A thermocouple leaves a vacuum chamber through a hollow post made in two lengths. This is the lower length: it stands in a mount and closes the post's bore around the sheath.

- Datum: the floor of the mount's socket, which is 7.5 mm across and 9.2 deep. An M3 set screw presses 2.5 mm above the floor.
- The 1.5 mm nickel alloy sheath arrives level, 7.8 mm up and about 130° round from the set screw. It turns up onto the axis with a 4 mm centreline radius.
- Above the socket the post runs in a 7.6 mm bore.
- The upper length starts at 32.5 mm: 7.5 outside, with a locating bore of 5.5, 4 deep, then 5.0. Inside it, a 4 mm probe body starts at 39.5 mm.
- Both joints leak less than 1e-8 mbar·l/s. The sheath's joint is made and tested before the upper length goes on.
- 20 N axial pull; up to 150 °C; 300 a year.

Both joints must be vacuum-tight, so both are laser welds, and 316L welds well to the nickel alloy sheath. The foot is turned, then slotted.

Its lower 9.5 mm is 7.45 mm across, a close fit in the socket; the rest is 7.5. A slot 2.5 mm wide and 13 high, open at the bottom, lets the bent sheath in. A 3.3 mm bore, 28 deep, gives the bend room before the hole narrows to 1.55 and guides the sheath.

At the top, a 5.48 mm spigot, 3.5 long, centres the upper length with 0.02 mm of play, so the post stays straight in its bore. Above it stands a nib, 2.6 mm across and 1.5 high. Its wall is only 0.5 mm, thin enough to melt together with the sheath, and it stays in reach for welding and testing until the upper length covers it.

The part in FreeCAD (millimetres):

```python
"""Post foot. The sheath comes in through the slot and is welded in the nib."""

from math import radians, tan
import FreeCAD as App
import Part
from FreeCAD import Vector

BLOCK_Z = 12.5
SOCKET_FLOOR = 2
SOCKET_D = 7.5
POST_D = 7.5
PEG_D, PEG_L = SOCKET_D - 0.05, 9.5
FOOT_Z = BLOCK_Z + SOCKET_FLOOR
SEAM_Z = 47
SPIGOT_D = 5.5
SPIGOT_L = 3.5
SPIGOT_PLAY = 0.02
NIB_D, NIB_L = 2.6, 1.5  # thin lip for the sheath's weld
FOOT_BORE_D, FOOT_BORE_L, FOOT_SLOT_W, FOOT_SLOT_L = 3.3, 28, 2.5, 13
POST_CHAMFER = 0.3
SHEATH_HOLE_D = 1.55

length = SEAM_Z - FOOT_Z
spigot_r = (SPIGOT_D - SPIGOT_PLAY) / 2
spigot_top = length + SPIGOT_L
nib_top = spigot_top + NIB_L
bore_end = FOOT_BORE_L + (FOOT_BORE_D - SHEATH_HOLE_D) / 2 * tan(radians(20))

# half section as (radius, z), up the outside and back down the bore
section = [
    (FOOT_BORE_D / 2, 0),
    (PEG_D / 2 - POST_CHAMFER, 0),
    (PEG_D / 2, POST_CHAMFER),
    (PEG_D / 2, PEG_L),
    (POST_D / 2, PEG_L),
    (POST_D / 2, length - POST_CHAMFER / 2),
    (POST_D / 2 - POST_CHAMFER / 2, length),
    (spigot_r, length),
    (spigot_r, spigot_top),
    (NIB_D / 2, spigot_top),
    (NIB_D / 2, nib_top),
    (SHEATH_HOLE_D / 2, nib_top),
    (SHEATH_HOLE_D / 2, bore_end),
    (FOOT_BORE_D / 2, FOOT_BORE_L),
]
points = [Vector(r, 0, z) for r, z in section]
profile = Part.Face(Part.makePolygon(points + points[:1]))
foot = profile.revolve(Vector(0, 0, 0), Vector(0, 0, 1), 360)

# slot with a round end, open at the bottom and on the +x side only
w = FOOT_SLOT_W / 2
low_left, low_right = Vector(0, -w, -FOOT_SLOT_L), Vector(0, w, -FOOT_SLOT_L)
top_left, top_right = Vector(0, -w, FOOT_SLOT_L - w), Vector(0, w, FOOT_SLOT_L - w)
slot_wire = Part.Wire([
    Part.LineSegment(low_left, low_right).toShape(),
    Part.LineSegment(low_right, top_right).toShape(),
    Part.Arc(top_right, Vector(0, 0, FOOT_SLOT_L), top_left).toShape(),
    Part.LineSegment(top_left, low_left).toShape(),
])
slot = Part.Face(slot_wire).extrude(Vector(POST_D, 0, 0))

result = foot.cut(slot)
Part.show(result)
```
